The base holds a small six-axis arm, 28 kg in all, and houses the drive that turns it. Datum: centre of the foot's underside, z up, x towards the plugs. Dry rooms; 1,500 a year.
- Frame: four M8 bolts on a 150 mm square; 6 mm pins at (55, 78), (-55, -78).
- Drive, from above: 107 mm flange seated at z = 142, 86 mm body hanging to z = 68, eight M5 on 96 mm.
- The column turns above z = 191, with 150 N m peak about z and 107 N m tilting.
- End stop on z = 179: M6 at (115, ±18), 5 mm dowels at (105, ±18); 8.6 kN sideways at z = 198.
- Zero block on z = 179: M4 at (138.5, ±7), 4 mm dowels at (132, ±7).
- Plug plate 128 x 142 mm on x = 146: M4 at y = ±58.5, z = 43, 105, 167.
- Floor plate 150 x 3 mm: five M3 on 140 mm, first at 36°; nothing below the foot.
- Room: 300 x 200 mm.

The base is a closed hollow with a drive hanging in it and a box for the plugs. I cast it in A356 in a gravity die round a sand core; 1,500 a year pays for that die. The core leaves through the floor, the plug opening and the top. Contract T6 comes before milling.

The drum's wall is about 9 mm. A 12 mm deck carries the drive, enough for full-length M5 threads. The drive's well is 114 mm wide, clear of the 107 mm flange. The foot is 179 mm square and 18 mm thick at the bolts.

The stop's blow decides its seat. If friction gives nothing, two dowels 6 mm deep press on the metal with 8,600 / (2 x 5 x 6) = 143 MPa, so its M6 threads also get long bosses, which hang from the box's roof. A recess 6 mm deep takes the floor plate and its screw heads. The top is milled at z = 189, 2 mm under the column.

The model, in FreeCAD:

```python
"""Base."""

import math
import FreeCAD as App
import Part
from FreeCAD import Vector

X, Y, Z = Vector(1, 0, 0), Vector(0, 1, 0), Vector(0, 0, 1)
STOCK = 1.5
PRINT = 20
DRAFT = 2
LEAD_IN = 0.5
PITCH = {3: 0.5, 4: 0.7, 5: 0.8, 6: 1}
CLEARANCE = {8: 9}
FOOT, FOOT_HEIGHT, FOOT_HOLES, FOOT_PINS = 179, 18, 150, [(55, 78), (-55, -78)]
BASE_TOP, BASE_WALL = 189, 8
BASE_WAIST = [(86, 12), (82, 50), (83, 110), (90, 165), (92, BASE_TOP + 3)]
BOX_END, BOX_HALF, BOX_MIDDLE, BOX_HEIGHT, BOX_FLANGE, BOX_MOUTH = 146, 66, 105, 152, 9, (104, 122)
BOX_SCREWS = [(y, z) for y in (-58.5, 58.5) for z in (-62, 0, 62)]
GEAR_WELL_D, DECK = 114, 12
FLOOR_PLATE_D = 150
FLOOR_OPENING_D = 128
FLOOR_PCD = 140
FLOOR_RECESS = 6
STOP_X = 111
STOP_SEAT = 179
STOP_FOOT = (22, 48, 7)
STOP_SCREWS = [(4, 18), (4, -18)]
STOP_PINS = [(-6, 18), (-6, -18)]
ZERO_POST = (128, 144)
ZERO_SCREWS, ZERO_PINS, ZERO_PIN = [(138.5, 7), (138.5, -7)], [(132, 7), (132, -7)], (4, 8)
COLUMN_LOW = 191
GEAR_LENGTH, GEAR_PCD, GEAR_COUNT, GEAR_SCREW = 46, 96, 8, 5
PILOT = 2
MOTOR_FLANGE = 5
MOTOR_CAN_D = 86
A1_OUT = COLUMN_LOW + PILOT


def bolt_circle(pcd, count, z=0):
    angles = [math.radians(180 / count + 360 * k / count) for k in range(count)]
    return [Vector(pcd / 2 * math.cos(a), pcd / 2 * math.sin(a), z) for a in angles]


def rod(d, at, out, length):
    return Part.makeCylinder(d / 2, length, at, out)


def block(x, y, z):
    return Part.makeBox(x[1] - x[0], y[1] - y[0], z[1] - z[0], Vector(x[0], y[0], z[0]))


def side_wire(x0, x1, z0, z1, y, radius):
    """An oblong with round corners, at y."""
    corners = [Vector(x0, y, z0), Vector(x1, y, z0), Vector(x1, y, z1), Vector(x0, y, z1)]
    arcs = []
    for k, p in enumerate(corners):
        back = (corners[k - 1] - p).normalize() * radius
        ahead = (corners[(k + 1) % 4] - p).normalize() * radius
        arcs.append((p + back, p + (back + ahead) * (1 - math.sqrt(0.5)), p + ahead))
    edges = []
    for k, (start, middle, end) in enumerate(arcs):
        edges.append(Part.Arc(start, middle, end).toShape())
        edges.append(Part.LineSegment(end, arcs[(k + 1) % 4][0]).toShape())
    return Part.Wire(edges)


def rib_boss(d, at, to_wall, along):
    """A boss with a rib of its own width, which runs from it along to_wall."""
    aside = to_wall.cross(along).normalize() * (d / 2)
    tip = at - Vector(to_wall).normalize() * (d / 2)
    nose = Part.Arc(at + aside, tip, at - aside).toShape()
    sides = Part.makePolygon([at - aside, at - aside + to_wall, at + aside + to_wall, at + aside])
    return Part.Face(Part.Wire([nose] + sides.Edges)).extrude(along)


def pad(x0, x1, z0, z1, half, radius, draft=DRAFT):
    """A side outline with round corners, drawn along y and drafted away from the middle plane."""
    slope = math.tan(math.radians(draft))
    wires = []
    for y in (-half, 0, half):
        by = abs(y) * slope
        wires.append(side_wire(x0 + by, x1 - by, z0 + by, z1 - by, y, radius))
    return Part.makeLoft(wires, True, True)


def turned(points, at=Vector(0, 0, 0), out=Z):
    """Corners (diameter, z) revolved around an axis through at, along out."""
    corners = [Vector(d / 2, 0, z) for d, z in points]
    shape = Part.Face(Part.makePolygon(corners + corners[:1])).revolve(Vector(0, 0, 0), Z, 360)
    shape.Placement = App.Placement(at, App.Rotation(Z, out))
    return shape


def through_hole(at, out, d, depth):
    return rod(d, at + out * STOCK, out * -1, depth + STOCK)


def blind_hole(at, out, d, depth, small, deep):
    """A hole of diameter d, whose drill of diameter small goes deeper."""
    return turned([(0, STOCK), (d, STOCK), (d, -depth), (small, -depth), (small, -deep), (0, -deep - 0.3 * small)], at, out)


def tapped(at, out, d, depth):
    return blind_hole(at, out, d, depth, d - PITCH[d], depth + 1.5 * PITCH[d] + 0.25)


def reamed(at, out, d, depth):
    return blind_hole(at, out, d, depth, d - 0.2, depth + 1)


def base_skin():
    curve = Part.BSplineCurve()
    curve.interpolate([Vector(r, 0, z) for r, z in BASE_WAIST])
    (r0, z0), (r1, z1) = BASE_WAIST[0], BASE_WAIST[-1]
    rest = Part.makePolygon([Vector(r1, 0, z1), Vector(0, 0, z1), Vector(0, 0, z0), Vector(r0, 0, z0)])
    return Part.Face(Part.Wire([curve.toShape()] + rest.Edges)).revolve(Vector(0, 0, 0), Z, 360)


FOOT_BOLTS = [(x * FOOT_HOLES / 2, y * FOOT_HOLES / 2) for x in (1, -1) for y in (1, -1)]
STOP_AT = Vector(STOP_X, 0, STOP_SEAT)

deck = A1_OUT - GEAR_LENGTH - MOTOR_FLANGE
well = GEAR_WELL_D + 2 * BASE_WALL
low, high = BOX_MIDDLE - BOX_HEIGHT / 2, BOX_MIDDLE + BOX_HEIGHT / 2
wide, tall = BOX_MOUTH

# Outside
foot = pad(-FOOT / 2, FOOT / 2, -8, FOOT_HEIGHT + 4, FOOT / 2, 3, 1.5)
box = pad(20, BOX_END + 12, low, high, BOX_HALF, 6)
outer = base_skin().fuse(foot).fuse(box)

# Room inside
ceiling = BASE_TOP - BASE_WALL
drum = turned([(0, FOOT_HEIGHT), (152, FOOT_HEIGHT), (146, 50), (146, 85), (149, 112), (160, 160), (165, ceiling), (0, ceiling)])
rims = [e for e in drum.Edges if isinstance(e.Curve, Part.Circle)
        and min(abs(e.CenterOfMass.z - FOOT_HEIGHT), abs(e.CenterOfMass.z - ceiling)) < 0.01]
drum = drum.makeFillet(5, rims)
hollow = Part.Face(side_wire(20, BOX_END - BOX_FLANGE, low + BASE_WALL + 1, high - BASE_WALL - 1, BASE_WALL - BOX_HALF, 4))
hollow = hollow.extrude(Y * (2 * (BOX_HALF - BASE_WALL)))
room = drum.fuse(hollow).cut(rod(well, Z * (deck - DECK), Z, 70))
for x, y in STOP_SCREWS:
    room = room.cut(rib_boss(13, STOP_AT + Vector(x, y, -3), X * -14, Z * -13))

# Openings
gear_well = rod(GEAR_WELL_D, Z * (deck + STOCK), Z, 55)
gear_well = gear_well.makeFillet(1.5, [e for e in gear_well.Edges if abs(e.CenterOfMass.z - deck - STOCK) < 0.01])
prints = [
    rod(FLOOR_OPENING_D, Z * -5, Z, FOOT_HEIGHT + 7),
    gear_well,
    block((BOX_END - 20, BOX_END + 15), (-wide / 2, wide / 2), (BOX_MIDDLE - tall / 2, BOX_MIDDLE + tall / 2)),
]

# Faces: foot, top, connector face
cuts = [
    rod(260, Vector(0, 0, 0), Z * -1, PRINT),
    rod(190, Z * BASE_TOP, Z, PRINT),
    rod(210, Vector(BOX_END, 0, BOX_MIDDLE), X, PRINT),
]

# Floor plate recess, gear seat, stop seat, zero block seat
cuts.append(rod(FLOOR_PLATE_D + 1, Z * FLOOR_RECESS, Z * -1, FLOOR_RECESS + 1))
cuts.append(rod(GEAR_WELL_D - 3, Z * deck, Z, STOCK + 1))
cuts += [rod(35, STOP_AT + Y * (side * STOP_FOOT[1] / 4), Z, STOCK + 1) for side in (1, -1)]
cuts.append(rod(30, Vector(sum(ZERO_POST) / 2, 0, STOP_SEAT), Z, STOCK + 1))

# Motor pilot and bolt faces
h = DECK + 0.5
cuts.append(turned([(0, 0), (MOTOR_CAN_D, 0), (MOTOR_CAN_D, h - LEAD_IN), (MOTOR_CAN_D + 2 * LEAD_IN, h), (0, h)], Z * (deck - h)))
cuts += [rod(68, Vector(1.24 * x, 1.24 * y, FOOT_HEIGHT), Z, 5) for x, y in FOOT_BOLTS]

# Holes in the foot
cuts += [tapped(p, Z * -1, 3, 6) for p in bolt_circle(FLOOR_PCD, 5, FLOOR_RECESS)]
cuts += [through_hole(Vector(x, y, 0), Z * -1, CLEARANCE[8], FOOT_HEIGHT + 4) for x, y in FOOT_BOLTS]
cuts += [reamed(Vector(x, y, 0), Z * -1, 6, 9) for x, y in FOOT_PINS]

# Gear screws
cuts += [through_hole(p, Z, GEAR_SCREW, DECK + 0.5) for p in bolt_circle(GEAR_PCD, GEAR_COUNT, deck)]

# Stop and zero block: screws and dowels
cuts += [through_hole(STOP_AT + Vector(x, y, 0), Z, 6, 16.5) for x, y in STOP_SCREWS]
cuts += [reamed(STOP_AT + Vector(x, y, 0), Z, 5, 6) for x, y in STOP_PINS]
cuts += [through_hole(Vector(x, y, STOP_SEAT), Z, 4, 13.5) for x, y in ZERO_SCREWS]
cuts += [reamed(Vector(x, y, STOP_SEAT), Z, ZERO_PIN[0], ZERO_PIN[1] / 2) for x, y in ZERO_PINS]

# Connector plate screws
cuts += [tapped(Vector(BOX_END, y, BOX_MIDDLE + z), X, 4, 8) for y, z in BOX_SCREWS]

piece = outer.cut(room)
for metal in prints + cuts:
    piece = piece.cut(metal)

result = piece.removeSplitter()
Part.show(result)
```
